A tilt table for hospital patients rolls on four castors with a central brake. Each castor's stem passes up through a floor plate in the base, and this part holds it upright. Heights are from the plate's top face.

- Stem: 28 mm diameter, ending at 50 mm.
- Brake shaft: 11 mm hexagon, crossing the stem's axis at 20 mm and turning 50° in use.
- The stem has an M6 cross thread at 40 mm, parallel to the brake shaft, to be reached from one side.
- The castor's shoulder takes the weight under the plate. On an uneven floor two diagonal castors can carry everything, and then 2.13 kN acts 45 mm off the stem's axis.
- A 6 mm gusset will be welded to the side.
- A lid closes the box at 76 mm.

Quantity: 400 a year.

The weight goes past this part; what it must resist is the castor's tipping moment, 2.13 kN x 45 mm = 96 Nm. A long, close sleeve does that, so I make it as long as the stem stands above the plate, 50 mm.

It is turned from S235 bar, because it gets welded to the plate and the gusset. The bore is 28.2 mm, 0.2 over the stem. The outside is 38 mm, which leaves a wall of 4.9 mm. Both ends have 0.5 mm chamfers, so the stem enters easily.

Two cross holes follow. The hexagon measures 12.7 mm over its corners, so a 14 mm hole right through lets it turn with 0.65 mm all round. At 40 mm, a 6.6 mm hole through one wall only passes the M6 screw that keeps the stem from dropping out.

CAD program (CadQuery, mm):

```python
"""Castor socket."""

import cadquery as cq

BOX_FLOOR = 145
PAN_T = 5
PAN_TOP = BOX_FLOOR + PAN_T
SOCKET_D = 38
STEM_D, STEM_TOP, STEM_SCREW = 28, 200, 190  # 28 mm bed-castor stem with an 11 mm hexagon cam
SHAFT_Z = 170
CLEAR = {3: 3.4, 4: 4.5, 5: 5.5, 6: 6.6, 8: 9}


def sleeve(outer, bore, length, lead_in=0.5):
    """Profile of a bush with all edges broken."""
    r, b, c = outer / 2, bore / 2, lead_in
    return [(b + c, 0), (r - c, 0), (r, c), (r, length - c), (r - c, length), (b + c, length), (b, length - c), (b, c)]


shaft_hole = cq.Workplane("YZ").center(0, SHAFT_Z - PAN_TOP).circle(14 / 2).extrude(SOCKET_D, both=True)
screw_hole = cq.Workplane("YZ").center(0, STEM_SCREW - PAN_TOP).circle(CLEAR[6] / 2).extrude(SOCKET_D)

result = (
    cq.Workplane("XZ")
    .polyline(sleeve(SOCKET_D, STEM_D + 0.2, STEM_TOP - PAN_TOP))
    .close()
    .revolve(360, (0, 0), (0, 1))
    .cut(shaft_hole)
    .cut(screw_hole)
)
```
